- Duct that leads a fan's air forward along a motor.
- Datum: flange face z 0, shaft axis, y up.
- Motor: a cross 142 mm over the flats. Its upper recess floors lie at y 49, with M4 threads at x ±64, z 131.5 and 149.5. Behind z 214 the floors rise to y 53.
- Lower fixing: M4 studs point sideways at y −39.5, z 140.5, from faces at x ±79.1.
- A connector 28 mm wide stands on top at z 233. The duct goes on from behind, past it.
- Fan: 120 square, z 299.5 to 337.5, held by a rear plate with M4 threads at y 0, z 330, behind x ±79.2.
- Lid on top: it has M4 studs at x 51 and holes for M4 screws at x −51, both at z 268 and 318.
- Fan inlet plug: M12 panel type, near z 283.
- Room: 200 wide, 90 below the axis.
- 2,000 a year.

Laser cutting and a press brake suit 2,000 a year and need no dedicated dies. The sheet is 1.5 mm DC01, tumbled to break its edges and powder-coated.

The section is 162 wide and 152.5 high, with bevelled corners. It leaves 8.5 mm of air beside the motor's flats and 5.5 below. The top is open for 88 mm between two lips, so the duct slides past the connector. The lips carry the lid's fixings: 4.5 mm holes for its studs on one, M4 clinch nuts in 5.4 mm holes for its screws on the other. The nuts' centres lie 7 mm from the lip's edge, where the usual least distance is 6.9. An opening of 90 mm would leave 6, which is 0.9 short, and the edge might bulge.

It runs from z 124 to 337.5. In front, the upper bevels are cut back and the sides bent in as tabs 32 mm long, which lie on the recess floors and take two screws each. Lower down, 4.5 mm slots open at the front edge and run onto the studs, so the nuts go on last from outside. On its way the duct is held 4.5 mm high, so that the tabs pass over the motor's rear end, with 1 mm left below; in front of that end it comes down and slides on. The M12 plug has a 12.2 mm hole in one upper bevel. With the tabs there are ten bends.

CAD program (CadQuery, mm):

```python
"""Shroud. Here z 0 is its front edge, 124 behind the flange face."""

import cadquery as cq

ARM = 98
CLEAR = {3: 3.4, 4: 4.5, 5: 5.5, 6: 6.6}
PLATE_T, BEND_R = 1.5, 1.5
SHROUD_AT, GUARD_AT = 124, 337.5
SHROUD_L = GUARD_AT - SHROUD_AT
SHROUD_W, SHROUD_BOTTOM, SHROUD_TOP, LOWER_BEVEL, UPPER_BEVEL, SHROUD_OPENING = 162, 78, 74.5, 20, 22.5, 88  # the opening leaves the clinch nuts 7 to the lip's edge
TAB_L, TAB_END, TAB_R, TAB_SCREW_X, TAB_SCREW_PITCH = 32, 59.5, 3, 64, 18
NOTCH_FLOOR, BEVEL_FROM, LIP_FROM, SLANT_FROM, SLANT_TO = 46, 36, 51, 15, 30
CLAMP_AT = 140.5
STUD_Y = -39.5
TOP_SCREW_X = 51
TOP_SCREWS_AT = (268, 318)
GUARD_SCREW_AT = 330
CLINCH_HOLE = 5.4
FAN_PLUG_AT = 283
FAN_PLUG_HOLE = 12.2

TAB_SCREWS = [(side * TAB_SCREW_X, CLAMP_AT + end * TAB_SCREW_PITCH / 2) for side in (1, -1) for end in (-1, 1)]
SIDE, TAB_TOP = SHROUD_W / 2, ARM / 2 + PLATE_T
OUTER_R = BEND_R + PLATE_T
SHROUD_HALF = [(SIDE - LOWER_BEVEL, -SHROUD_BOTTOM), (SIDE, LOWER_BEVEL - SHROUD_BOTTOM), (SIDE, SHROUD_TOP - UPPER_BEVEL),
               (SIDE - UPPER_BEVEL, SHROUD_TOP)]
SHROUD_SECTION = [(-x, y) for x, y in reversed(SHROUD_HALF)] + SHROUD_HALF
TOP_STUDS, TOP_SCREWS = ([(side * TOP_SCREW_X, z) for z in TOP_SCREWS_AT] for side in (1, -1))
BEVEL_MIDDLE = (SIDE - UPPER_BEVEL / 2, SHROUD_TOP - UPPER_BEVEL / 2)


def plate_holes(places, d, top):
    """Cutters for holes down through a level plate whose upper face is at y = top."""
    return (
        cq.Workplane("XZ", origin=(0, top, -SHROUD_AT))
        .pushPoints(places)
        .circle(d / 2)
        .extrude(PLATE_T)
    )


# the bent sheet, open at the top
shroud = (
    cq.Workplane("XY")
    .polyline(SHROUD_SECTION)
    .close()
    .extrude(SHROUD_L)
    .edges("|Z")
    .fillet(OUTER_R)
    .faces("|Z")
    .shell(-PLATE_T)
)
opening = (
    cq.Workplane("XY")
    .box(SHROUD_OPENING, 4 * PLATE_T, SHROUD_L, centered=(True, True, False))
    .translate((0, SHROUD_TOP, 0))
)
shroud = shroud.cut(opening)

# in front the upper bevel is cut back, and the side is bent in as a tab that lies in the motor's recess
notch = (
    cq.Workplane("XY")
    .box(SHROUD_W, SHROUD_TOP, BEVEL_FROM, centered=(True, False, False))
    .translate((0, NOTCH_FLOOR, 0))
)
slant = (
    cq.Workplane(cq.Plane(origin=(*SHROUD_HALF[2], 0), xDir=(-1, 1, 0), normal=(1, 1, 0)))
    .polyline([(SLANT_FROM, BEVEL_FROM), (SLANT_TO, LIP_FROM), (2 * SLANT_TO, LIP_FROM), (2 * SLANT_TO, BEVEL_FROM)])
    .close()
    .extrude(SLANT_FROM, both=True)
)
tab = (
    cq.Workplane("XY")
    .moveTo(SIDE, NOTCH_FLOOR)
    .lineTo(SIDE, TAB_TOP - OUTER_R)
    .radiusArc((SIDE - OUTER_R, TAB_TOP), -OUTER_R)
    .lineTo(TAB_END, TAB_TOP)
    .lineTo(TAB_END, TAB_TOP - PLATE_T)
    .lineTo(SIDE - OUTER_R, TAB_TOP - PLATE_T)
    .radiusArc((SIDE - PLATE_T, TAB_TOP - OUTER_R), BEND_R)
    .lineTo(SIDE - PLATE_T, NOTCH_FLOOR)
    .close()
    .extrude(TAB_L)
    .edges("|Y and <X")
    .fillet(TAB_R)
)
shroud = (
    shroud.cut(notch)
    .cut(slant)
    .cut(slant.mirror("YZ"))
    .union(tab)
    .union(tab.mirror("YZ"))
    .cut(plate_holes(TAB_SCREWS, CLEAR[4], TAB_TOP))
)

# open slot for the lower stud, and the hole for the rear plate's screw
side_holes = (
    cq.Workplane("YZ")
    .pushPoints([(STUD_Y, 0)])
    .slot2D(2 * (CLAMP_AT - SHROUD_AT) + CLEAR[4], CLEAR[4], 90)
    .pushPoints([(0, GUARD_SCREW_AT - SHROUD_AT)])
    .circle(CLEAR[4] / 2)
    .extrude(SIDE, both=True)
)
shroud = shroud.cut(side_holes)

for places, d in ((TOP_SCREWS, CLINCH_HOLE), (TOP_STUDS, CLEAR[4])):
    shroud = shroud.cut(plate_holes(places, d, SHROUD_TOP))

fan_plug = (
    cq.Workplane(cq.Plane(origin=(*BEVEL_MIDDLE, FAN_PLUG_AT - SHROUD_AT), xDir=(-1, 1, 0), normal=(1, 1, 0)))
    .circle(FAN_PLUG_HOLE / 2)
    .extrude(-(PLATE_T + 1))
)
result = shroud.cut(fan_plug)
```
